- A second two-eyed lens that one finger swings down behind a magnifier's main lens. It adds 4.4 dioptres over at least 70 x 25 mm, and at most 12 prism dioptres of convergence.
- Datum: middle of the hinge axis, with the lens lowered.
- Bearings: 6 mm bores, 6 mm wide, centred at x ±48.5.
- The main lens is centred 18 mm down, its surface 7.3 mm ahead; its lugs, out to ±54.5, have their backs 9 mm ahead.
- Stops when lowered: faces 2 mm ahead, 28.5 mm down, at x ±48.5.
- Stop when raised about 100 degrees: a roof 31 mm behind and 10.5 mm above, at x ±55.
- A sprung nib of 0.6 mm radius presses each pin from behind, 8 degrees below level, and must hold both positions.
- A bench lies 33 mm down. Finger load 20 N, against either stop.
- 100,000 a year.

Lens, pins and grips are one moulding in optical acrylic, so nothing has to be joined to the lens. The back is flat and the front has a 111 mm radius: 0.49 / 0.111 = 4.4 dioptres.

Centres 12.5 mm from the middle ask 2 x 1.25 x 4.4 = 11 prism dioptres and allow a thickness of 6.5 mm, 0.8 mm short of the main lens. The price is a flat rim, up to 4 mm wide, at the outer corners.

The 5.8 mm pins lie on the flat face, where the mould parts. Each has two notches 0.7 mm deep, 101 degrees apart. The nib rests on a 30 degree ramp, which presses the plate to its stop and still lets a finger lift it out.

Tabs 2 mm thick meet the lower stops. The finger grips at their ends stand 8.5 mm forward, 0.5 mm short of the lugs, and 4.5 mm back, where they meet the roof.

CAD program (FreeCAD, mm):

```python
"""Inner plate, lowered. The origin is the lens's middle on its flat back, 17 mm below the brief's datum; y is up, z forward."""

import math

import FreeCAD as App
import Part
from FreeCAD import Vector

FIELD_W = 88
FIELD_H = 30
INNER_R, INNER_T, EDGE_DRAFT = 111, 6.5, 1
INNER_CENTRE = 12.5
LUG_T = 2
SCREW_X = 48.5
AXLE_PLAY = 0.3
BRACKET_W = 6
HANG = 17  # from the pins to the plate's middle; lowered, it stays 1 above the bench
PIN_D = 5.8
KNUCKLE_L = 8
KNUCKLE_X = SCREW_X - BRACKET_W / 2 - AXLE_PLAY
TAB_H, FINGER_X, FINGER_T, FINGER_DROP, FINGER_RISE = 8, 53, 2.5, 8.5, 4.5  # parked, the finger grips hang below the plate and their backs meet the roof
PARK = 101  # leaves room for a fingertip between the plate's edge and the roof
NIB_ANGLE = 8
NOTCH, NOTCH_RAMP, NOTCH_BACK = 0.7, 30, 5  # the nib rests on the ramp, which is too shallow to lock, and presses the plate to its stop

ORIGIN = Vector(0, 0, 0)
X_AXIS = Vector(1, 0, 0)


def drafted_block(width, depth, height):
    """Block centred on the z axis, narrowing by EDGE_DRAFT from z = 0 to height, which may be negative."""
    x, y, rise = width / 2, depth / 2, abs(height)
    inset = rise * math.tan(math.radians(EDGE_DRAFT))
    block = Part.makeWedge(-x, 0, -y, inset - y, inset - x, x, rise, y, y - inset, x - inset)
    return block.rotated(ORIGIN, X_AXIS, math.copysign(90, height))


def lens_pair(radius, thick, centre):
    """Two plano-convex fields side by side, flat on z = 0, each thickest at centre from the middle."""
    ball = Part.makeSphere(radius, Vector(centre, 0, thick - radius), Vector(0, 1, 0))
    half = Part.makeBox(FIELD_W, 2 * FIELD_H, 4 * thick, Vector(0, -FIELD_H, -2 * thick))
    field = drafted_block(FIELD_W, FIELD_H, thick + 1).common(ball).common(half)
    return field.fuse(field.mirror(ORIGIN, X_AXIS))


# rim of the lens, stop tab and hinge arm
rim = Part.makeBox(FIELD_W / 2, FIELD_H, LUG_T, Vector(0, -FIELD_H / 2, 0))
tab = Part.makeBox(FINGER_X + FINGER_T / 2, TAB_H, LUG_T, Vector(0, -FIELD_H / 2, 0))
arm = Part.makeBox(KNUCKLE_L, PIN_D, LUG_T, Vector(KNUCKLE_X - KNUCKLE_L, HANG - PIN_D, 0))
plate = rim.fuse(tab).fuse(arm).removeSplitter()

for height in (FINGER_DROP, -FINGER_RISE):  # finger grip
    grip = drafted_block(FINGER_T, TAB_H, height)
    tip_edges = [
        edge
        for edge in grip.Edges
        if abs(edge.CenterOfMass.z - height) < 1e-6
        and abs(edge.tangentAt(edge.FirstParameter).x) > 0.99
    ]
    grip = grip.makeFillet(2, tip_edges)
    plate = plate.fuse(grip.translated(Vector(FINGER_X + FINGER_T / 2, (TAB_H - FIELD_H) / 2, 0)))

pin = Part.makeCylinder(
    PIN_D / 2,
    KNUCKLE_L + BRACKET_W + 2 * AXLE_PLAY,
    Vector(KNUCKLE_X - KNUCKLE_L, HANG, 0),
    X_AXIS,
)
plate = plate.fuse(pin)

floor = NOTCH - PIN_D / 2
for turn, side in ((NIB_ANGLE, -1), (NIB_ANGLE + PARK, 1)):  # the notches' ramps face each other
    flanks = [
        Vector(0, way * PIN_D * math.cos(math.radians(angle)), floor - PIN_D * math.sin(math.radians(angle)))
        for way, angle in ((side, NOTCH_RAMP), (-side, NOTCH_BACK))
    ]
    root = Vector(0, 0, floor)
    notch = Part.Face(Part.makePolygon([root, *flanks, root])).extrude(Vector(BRACKET_W + 1, 0, 0))
    notch.Placement = App.Placement(Vector(KNUCKLE_X, HANG, 0), App.Rotation(X_AXIS, -turn))
    plate = plate.cut(notch)

plate = plate.fuse(plate.mirror(ORIGIN, X_AXIS))
result = plate.fuse(lens_pair(INNER_R, INNER_T, INNER_CENTRE)).removeSplitter()
Part.show(result)
```
